A potentiometer measures the angle of a robot's joint. This part turns its shaft with the deck plate below. The datum is the joint axis at the plate's top.

- Plate: 1.5 mm thick, clamped to a servo horn beneath it by two M2 screws at 11.5 mm to each side of the axis. The same screws hold this part.
- They carry the servo's 0.35 N m and must not work loose over time.
- The horn's centring boss, 6.95 mm in diameter, stands 0.8 mm above the plate.
- Shaft: 6 mm with an 18-tooth knurl, coming down to z = 1.5 mm. Its end has a slot 1.1 mm wide and 6 mm deep.
- The shaft must turn without backlash and go in only at mid-travel, when its slot lies square to the line of the two screws.
- The potentiometer's bush ends at z = 11.5 mm.

Thirty are made a year.

The shaft needs a grip without play, and the screws need a clamp that does not creep. I mill the part from acetal, into whose 5.85 mm bore the 6 mm knurl bites. The two arms are 2.5 mm thick, with 3.45 mm holes for pressed-in 3.5 mm brass sleeves of the same length. The screws then clamp metal all the way down to the horn.

A recess underneath, 7 mm wide and 1 mm deep, sits on the boss. Bore and recess are cut in one setting, so the shaft runs true to the joint.

The hub is 9 mm in diameter and 6.5 mm high. It holds 5 mm of shaft and stays 5 mm below the bush. At 4 mm height a 1 mm hole crosses it, square to the arms, for a spring pin. The pin enters the shaft's slot and blocks any other angle. Half a turn out would also match the slot, but lies beyond a single-turn potentiometer's travel.

CAD program (build123d, mm):

```python
"""Coupler. Turns the potentiometer's shaft with the board deck. Brass sleeves take the screws' clamp; a cross pin lets the shaft in at mid-travel only."""

import math
from build123d import *

pilot_bore = 7
lead_in = 0.2
edge_break = 0.3
arm_reach, arm_end_d, coupler_root_d = 11.5, 6.6, 10
coupler_arm_h, coupler_h, coupler_hub_d = 2.5, 6.5, 9
coupler_bore, coupler_recess = 5.85, 1  # the 18-tooth knurl of the 6 mm potentiometer shaft bites into the bore
sleeve_hole = 3.45
key_pin_d = 1
key_pin_z = 4
pin = 2.54
up = (Align.CENTER, Align.CENTER, Align.MIN)


def row_of(at, count, pitch=pin):
    """Evenly spaced places along y."""
    return [(at[0], at[1] + (i - (count - 1) / 2) * pitch) for i in range(count)]


def arm_tangents(root_d):
    """Where the flank of a two-armed horn leaves its root circle, and where it meets the end circle."""
    lean = math.asin((root_d - arm_end_d) / 2 / arm_reach)
    c, s = math.cos(lean), math.sin(lean)
    return (root_d / 2 * c, root_d / 2 * s), (arm_end_d / 2 * c, arm_reach + arm_end_d / 2 * s)


arm_ends = row_of((0, 0), 2, 2 * arm_reach)


def two_arms(root_d, hole_d):
    (x0, y0), (x1, y1) = arm_tangents(root_d)
    with BuildSketch() as arms:
        Circle(root_d / 2)
        Polygon((x0, y0), (x1, y1), (-x1, y1), (-x0, y0), (-x0, -y0), (-x1, -y1), (x1, -y1), (x0, -y0), align=None)
        with Locations(*arm_ends):
            Circle(arm_end_d / 2)
            Circle(hole_d / 2, mode=Mode.SUBTRACT)
    return arms.sketch


with BuildPart() as coupler:
    extrude(two_arms(coupler_root_d, sleeve_hole), amount=coupler_arm_h)
    Cylinder(coupler_hub_d / 2, coupler_h, align=up)
    with Locations(*[(x, y, coupler_arm_h) for x, y in arm_ends]):
        CounterSinkHole(sleeve_hole / 2, sleeve_hole / 2 + lead_in, counter_sink_angle=90)
    with Locations((0, 0, coupler_h)):
        CounterSinkHole(coupler_bore / 2, coupler_bore / 2 + edge_break, counter_sink_angle=90)
    with Locations(Rot(180, 0, 0)):  # sits on the horn's boss
        CounterSinkHole(pilot_bore / 2, pilot_bore / 2 + lead_in, coupler_recess, counter_sink_angle=90)
    with Locations(Pos(0, 0, key_pin_z) * Rot(0, 90, 0)):
        Hole(key_pin_d / 2)

result = coupler.part
```
